Roll control surface for a 1.8 m electric aircraft; the same piece must serve both wings. Datum: the starboard end of either outer wing panel, at the leading edge on the flat underside; x to port, y aft, z up.
- The panel is 414 long between two fixed ribs. Its section is flat-bottomed, chord 260, 30 thick at most, about 14.2 thick at y 205 and 1.5 at the trailing edge.
- Hinge axis: y 205, z 11.5, with 20° of travel each way. The wing ends at y 204.5.
- Hinge points at x 35, 235 and 379, with shanks 3 across and 18 long, to lie wholly in solid material.
- Control horn at x 207: a tongue 2 thick, from 8.2 to 23.8 behind the hinge, reaching 4.5 into the underside; and round it a flange 30 wide, from 7 to 33 behind the hinge, which is glued on the flat underside, on foam left bare of film, and spreads the pushrod's force.
- Loads: 0.12 N m of air load at 28 m/s; 37 N at the horn if the servo stalls.
- It is covered in iron-on film. Six a year, as light as possible.

Polystyrene foam, routed to the wing's section and stiffened by its film, is light enough to be left solid. It is 412 mm long, which leaves 1 mm at each rib.

The nose stands 0.5 mm behind the hinge axis and is bevelled 22° above and below, 2° more than the travel.

The hinge axis lies only about 3 mm under the top surface, and the section thins quickly behind it. A shank pointing straight aft would break out through the top. I therefore drill the 3.1 mm holes 13° downward, to 19 mm from the axis, which keeps a little over 1 mm of foam above them.

The horn's slot is 2.2 mm wide, 18 mm long and 5 mm deep, so about 3.7 mm of foam remains above its thin end. It lies at mid-length, where the linkage falls in the same place on either wing.

The model, in FreeCAD:

```python
"""Aileron."""

import math
import FreeCAD as App
import Part
from FreeCAD import Vector

X = Vector(1, 0, 0)
Z = Vector(0, 0, 1)
PLAY = 0.2
UPPER = [(0, 3.5, 0, 1), (2.5, 6.5, 1, 0.72), (10, 9.6, 1, 0.26), (31, 11.7, 1, 0), (60, 9.15, 1, -0.16), (100, 0.6, 1, -0.25)]
CHORD = 260
WING_T = 30
PANEL = 414
AILERON_Y, AILERON_Z, AILERON_DROOP = 205, 11.5, 13  # hinge line
AILERON_HINGES = (35, 235, 379)
HINGE_GAP, END_GAP, BEVEL = 0.5, 1, 22
HINGE_L = 18
HINGE_HOLE = 3.1
HORN_T, HORN_SLOT = 2, (7, 25, 5)


def outline(points):
    """A face in the plane of the aileron's inner end, from (y, z) points."""
    corners = [Vector(END_GAP, y, z) for y, z in points]
    return Part.Face(Part.makePolygon(corners + corners[:1]))


def peg(d, start, way, length):
    return Part.makeCylinder(d / 2, length, start, way)


def sloped(angle):
    """Aft, and down by that angle."""
    return Vector(0, math.cos(math.radians(angle)), -math.sin(math.radians(angle)))


def tangent_arc(start, end, tangent):
    """An arc that leaves start along the unit vector tangent."""
    chord = end - start
    normal = (chord - tangent * chord.dot(tangent)).normalize()
    radius = chord.dot(chord) / (2 * chord.dot(normal))
    centre = start + normal * radius
    middle = centre + ((start + end) * 0.5 - centre).normalize() * radius
    return Part.Arc(start, middle, end).toShape()


def per_cent(chord, thickness):
    return chord / 100, thickness / max(row[1] for row in UPPER)


def aerofoil_tail(chord, thickness):
    """The aerofoil aft of the joint between the last two tangent arcs of its upper surface."""
    along, high = per_cent(chord, thickness)
    (a, s), (b, t) = [
        (Vector(END_GAP, y * along, z * high), Vector(0, dy * along, dz * high).normalize())
        for y, z, dy, dz in UPPER[-2:]
    ]
    apex = a + s * ((b - a).cross(t).x / s.cross(t).x)
    weights = (b - apex).Length, (a - apex).Length, (b - a).Length
    joint = (a * weights[0] + b * weights[1] + apex * weights[2]) * (1 / sum(weights))
    top = tangent_arc(joint, b, (b - a).normalize())
    rest = Part.makePolygon([b, Vector(END_GAP, chord, 0), Vector(END_GAP, joint.y, 0), joint])
    return Part.Face(Part.Wire([top] + rest.Edges))


def nose_bevels(hinge_y, hinge_z):
    """What lies ahead of a control surface's two nose bevels."""
    y, lean = hinge_y + HINGE_GAP, 30 * math.tan(math.radians(BEVEL))
    return outline([(y, hinge_z), (y + lean, hinge_z - 30), (-5, hinge_z - 30), (-5, hinge_z + 30), (y + lean, hinge_z + 30)])


def aileron_core():
    span = X * (PANEL - 2 * END_GAP)
    whole = aerofoil_tail(CHORD, WING_T).extrude(span)
    return whole.cut(nose_bevels(AILERON_Y, AILERON_Z).extrude(span))


def horn_slot():
    x, r = PANEL / 2, (HORN_T + PLAY) / 2
    front, back = AILERON_Y + HORN_SLOT[0], AILERON_Y + HORN_SLOT[1]
    a, b = Vector(x - r, front + r, 0), Vector(x + r, front + r, 0)
    c, d = Vector(x + r, back - r, 0), Vector(x - r, back - r, 0)
    wire = Part.Wire([
        Part.Arc(a, Vector(x, front, 0), b).toShape(),
        Part.LineSegment(b, c).toShape(),
        Part.Arc(c, Vector(x, back, 0), d).toShape(),
        Part.LineSegment(d, a).toShape(),
    ])
    return Part.Face(wire).extrude(Z * HORN_SLOT[2])


part = aileron_core()
for x in AILERON_HINGES:
    part = part.cut(peg(HINGE_HOLE, Vector(x, AILERON_Y, AILERON_Z), sloped(AILERON_DROOP), HINGE_L + 1))
part = part.cut(horn_slot())

result = part.removeSplitter()
Part.show(result)
```
